- Seal the three drawers of a sample cooler against warm, damp room air. With two coolers in each instrument, that makes 300 a year.
- Datum: the lower edge and centre line of the cooler's flat plastic front frame, which is 187 mm high.
- The frame has three openings, 144 x 51 mm, with lower edges at 8, 68.5 and 129 mm.
- The drawer fronts are flat, 169 x 59 mm, with lower edges at 4.5, 65 and 125.5 mm. When shut, they stop 3.5 mm in front of the frame.
- Magnets hold each shut drawer with about 14 N, and the seal must push back with less.
- Drawers move straight in and out through the openings. Each opens alone while the others stay tight.
- A circuit board begins 85 mm to the right of centre.
- Inside it is 4 to 40 °C, with condensation.

One flat sheet seals all three drawers, because their fronts stop in one plane.

- **Material:** soft EPDM foam with semi-closed cells, which becomes tight when squeezed.
- **Thickness:** 5 mm in a 3.5 mm gap gives 1.5 mm of squeeze, or 30%.
- **Force:** each front presses on 164 x 59 - 144 x 51 = 2,330 mm². The magnets' 14 N therefore allow 14 / 2,330 = 6 kPa. The foam should need about 4 kPa, or 9 N, which is to be tested.
- **Outline:** 164 x 184 mm, which stays 3 mm clear of the circuit board.
- **Openings:** they match the frame's, so nothing hangs in the drawers' way.
- **Bars:** 9.5 mm high between openings. The drawer below presses on 4.5 mm of each and the drawer above on 3.5 mm, so either can open alone.
- **Process:** laser-cut from sheet and glued to the frame.

The model, in CadQuery:

```python
"""Gasket. Z points up and the drawers open towards -Y.

The origin is on the frame's centre line, 42 mm below its lower edge and 10 mm behind its front face.
"""

import cadquery as cq

DRAWER_Z = (76, 136.5, 197)
WALL_Y = (-4, 230)
LINER_Z = (42, 229)
BEZEL_T = 6
GASKET_T = 5
MOUTH_U = 72
MOUTH_Z = (-26, 25)

BEZEL_Y = WALL_Y[0] - BEZEL_T

bottom, top = LINER_Z[0] + 2, LINER_Z[1] - 1
plane = cq.Workplane("XZ", origin=(0, BEZEL_Y, 0))

mouths = (
    plane.pushPoints([(0, z + sum(MOUTH_Z) / 2) for z in DRAWER_Z])
    .rect(2 * MOUTH_U, MOUTH_Z[1] - MOUTH_Z[0])
    .extrude(GASKET_T)
    .edges("|Y")
    .fillet(2)
)

# semi-closed-cell EPDM, which is tight when squeezed; a shut drawer squeezes it by 30%, with about 9 N
result = (
    plane.center(0, (bottom + top) / 2)
    .rect(2 * 82, top - bottom)
    .extrude(GASKET_T)
    .edges("|Y")
    .fillet(2)
    .cut(mouths)
)
```
